A combat robot's battery lies level under a lid that slopes down to the rear at 14 degrees. Something soft has to fill the gap and hold the battery down.

Datum: middle of the lid's front edge, on its underside; y runs level to the rear, x across. The battery's top lies 13.6 mm below the datum. It covers x ±30 and y 8.5 to 38.5. Its leads rise 4 mm above the top between x -28 and -22 and must not be pressed.

In a crash the battery pushes up with 220 N. It must not rattle, and its soft wrap must not be dented. Two pieces side by side share the job. Double-sided tape holds them to the lid, and they come off with it at each battery change. Two robots a year take four.

To lie flat on a level battery under a sloping lid, the pad has to be a wedge. I laser-cut its profile from 20 mm closed-cell foam sheet. The slope is then just one edge of the cut, and the sheet's thickness becomes the pad's width.

The pad runs 27 mm along the lid, from 10 to 37 mm. Its lower front edge hangs 2 mm past the battery. Square to the lid it is 13.1 mm thick in front and 6.3 mm at the rear. That is 1.5 mm more than the gap, measured vertically, so closing the lid squeezes the foam by 12% in front and 24% at the rear. It presses harder at the rear, where it is thinner. The battery is held without play.

Two pads side by side cover x ±20 and stop 2 mm short of the leads. Together they spread 220 N over about 1,000 mm², or 0.2 MPa, with no hard edge on the wrap. How far the foam closes under that shock is still to be tested.

The part in CadQuery (millimetres):

```python
"""Battery pad. A wedge under the rear lid that holds the pack down; x runs along the lid from its front edge, y = 0 lies on its underside, and z runs across."""

import math
import cadquery as cq

PLATE = 1.2
BODY_HEIGHT = 51
BODY_TOP = BODY_HEIGHT - PLATE
DECK_SLOPE = 14
BATTERY = (60, 30, 31)
WALL_PAD = (58, 28, 5)
PAD_FITTED = 0.8
BATTERY_Z = PLATE + PAD_FITTED * WALL_PAD[2]
LID_PAD_Y, LID_PAD_W, LID_PAD_SQUEEZE = (10, 37), 20, 1.5  # from and to along the lid, width across, squeeze measured vertically

slope, gap = math.radians(DECK_SLOPE), BODY_TOP - BATTERY_Z - BATTERY[2] + LID_PAD_SQUEEZE
pad = (
    cq.Workplane("XY")
    .polyline([*[(x, x * math.tan(slope) - gap / math.cos(slope)) for x in LID_PAD_Y], *[(x, 0) for x in LID_PAD_Y[::-1]]])
    .close()
    .extrude(LID_PAD_W)
)

result = pad
```
